A lamp glows through each front corner of a robot's trays. The part wanted covers the lamp and spreads its light evenly. 720 a year.

Datum: the centre of the tray's corner, at the tray's lower edge; angles from the middle of the window.

- Tray: outside radius 125 mm, leaning 3° inward going up. The window is 12 mm high and open below, 23.5° to each side at mid-height, with 6 mm upper corners and ends that slope 25° inward.
- Metal frame: underside 2 mm up, edge at radius 121.5 mm, M3 threads at radius 107 mm, ±14°.
- The M3 screws go up through brass sleeves 4.2 mm across and 2.1 mm long, with 7.5 mm flanges, which take the clamping force.
- Lamp: an 80 mm LED strip on the frame, at radius 106 mm.
- Must look flush; wiped daily. A small sum is set aside for tooling.

At 720 a year a small mould pays, and it makes curved wall and foot in one shot. Opal acrylic scatters the light, so the single LEDs don't show as dots.

The wall follows the tray's 125 mm radius and its 3° lean, and fills the window with a 0.5 mm gap. Its inside leans 1° the other way, so it leaves the mould straight along its height. It thins from 2.5 mm at the sole to about 1.7 mm at the top.

The foot lies under the frame, out of sight. It is 2 mm thick, 0.1 mm less than the sleeves are long, so the screws clamp brass and the acrylic floats. Its 4.8 mm holes leave 0.3 mm round each sleeve for moulding tolerance and warmth.

The foot covers 18° to each side, enough to take in both screws. A 1 mm radius where it meets the wall keeps a knock from starting a crack there.

CAD program (build123d, mm):

```python
"""Tray lens. Built about the centre of the tray's corner."""

import math
from build123d import *

TRAY_CORNER = 125
TRAY_DRAFT = 3
TRAY_NOTCH_H = 12
TRAY_NOTCH_CORNER = 6
LENS_ARC = 23.5
LENS_LEAN = 25
LENS_WALL, LENS_FOOT_R, LENS_FIX_R, LENS_FIX_AT = 2, 101, 107, 14
LENS_FOOT_ARC, LENS_ROOT = LENS_FIX_AT + 4, LENS_WALL / 2  # the wall runs into the foot with this radius
TRAY_FRAME_Z = 2
LENS_HOLE = 4.8
HIGH = (Align.CENTER, Align.CENTER, Align.MAX)
Z = Vector(0, 0, 1)
SIDES = (1, -1)  # left, right


def sin(degrees):
    return math.sin(math.radians(degrees))


def cos(degrees):
    return math.cos(math.radians(degrees))


def tan(degrees):
    return math.tan(math.radians(degrees))


def polar(radius, degrees, about=(0, 0)):
    return about[0] + radius * cos(degrees), about[1] + radius * sin(degrees)


def holes(places, d, on=Plane.XY, depth=None):
    """Holes of one size on a plane: through, or so deep below it."""
    with Locations(on), Locations(*places):
        if depth:
            Cylinder(d / 2, depth, align=HIGH, mode=Mode.SUBTRACT)
        else:
            Hole(d / 2)


def corners(sketch, *places):
    """The corners of a sketch nearest to these places."""
    return [sketch.vertices().sort_by_distance((*place, 0))[0] for place in places]


def turned(outline):
    """The solid that an outline of radii and heights sweeps about Z."""
    with BuildPart() as solid:
        with BuildSketch(Plane.XZ):
            Polygon(*outline, align=None)
        revolve(axis=Axis.Z)
    return solid.part


def sector(r0, r1, z0, z1, arc, heading=0):
    """Part of a ring, arc degrees to each side of a heading."""
    with BuildPart() as solid:
        with BuildSketch(Plane.XZ.rotated((0, 0, heading - arc))):
            with Locations(((r0 + r1) / 2, (z0 + z1) / 2)):
                Rectangle(r1 - r0, z1 - z0)
        revolve(axis=Axis.Z, revolution_arc=2 * arc)
    return solid.part


def window(r0, r1, z0, z1, arc, corner, lean=0, middle=None):
    """A window in a round wall, about +X, with round corners; its ends lean outward, going up, from the height middle."""
    middle = (z0 + z1) / 2 if middle is None else middle
    with BuildPart() as solid:
        add(sector(r0, r1, z0, z1, arc + math.degrees((z1 - z0) * abs(tan(lean)) / r0) + 1))
        for side in SIDES:
            out = Vector(-sin(arc), side * cos(arc), 0) * cos(lean) - Z * sin(lean)
            split(bisect_by=Plane((0, 0, middle), z_dir=out), keep=Keep.BOTTOM)
        fillet([e for e in solid.edges().filter_by(GeomType.LINE) if abs(e.tangent_at().Z) < 1e-3], corner)
    return solid.part


def lens_window(gap=0):
    return window(TRAY_CORNER - 8, TRAY_CORNER + 4, -12, TRAY_NOTCH_H - gap, LENS_ARC - math.degrees(gap / TRAY_CORNER), TRAY_NOTCH_CORNER, -LENS_LEAN, TRAY_NOTCH_H / 2)


LENS_FIXINGS = [polar(LENS_FIX_R, turn) for turn in (-LENS_FIX_AT, LENS_FIX_AT)]

top, inside = TRAY_NOTCH_H, TRAY_CORNER - LENS_WALL - 0.5
with BuildPart() as lens:
    add(turned([(inside, 0), (TRAY_CORNER, 0), (TRAY_CORNER - top * tan(TRAY_DRAFT), top), (inside + top * tan(1), top)]))
    add(lens_window(0.5), mode=Mode.INTERSECT)
    with BuildSketch(Plane.XZ.rotated((0, 0, -LENS_FOOT_ARC))) as foot:
        root = (inside + TRAY_FRAME_Z * tan(1), TRAY_FRAME_Z)
        Polygon((LENS_FOOT_R, 0), (inside + 0.5, 0), (inside + 0.5, top / 2), (inside + top / 2 * tan(1), top / 2), root, (LENS_FOOT_R, TRAY_FRAME_Z), align=None)
        fillet(corners(foot, root), LENS_ROOT)
    revolve(axis=Axis.Z, revolution_arc=2 * LENS_FOOT_ARC)
    holes(LENS_FIXINGS, LENS_HOLE)

result = lens.part
```
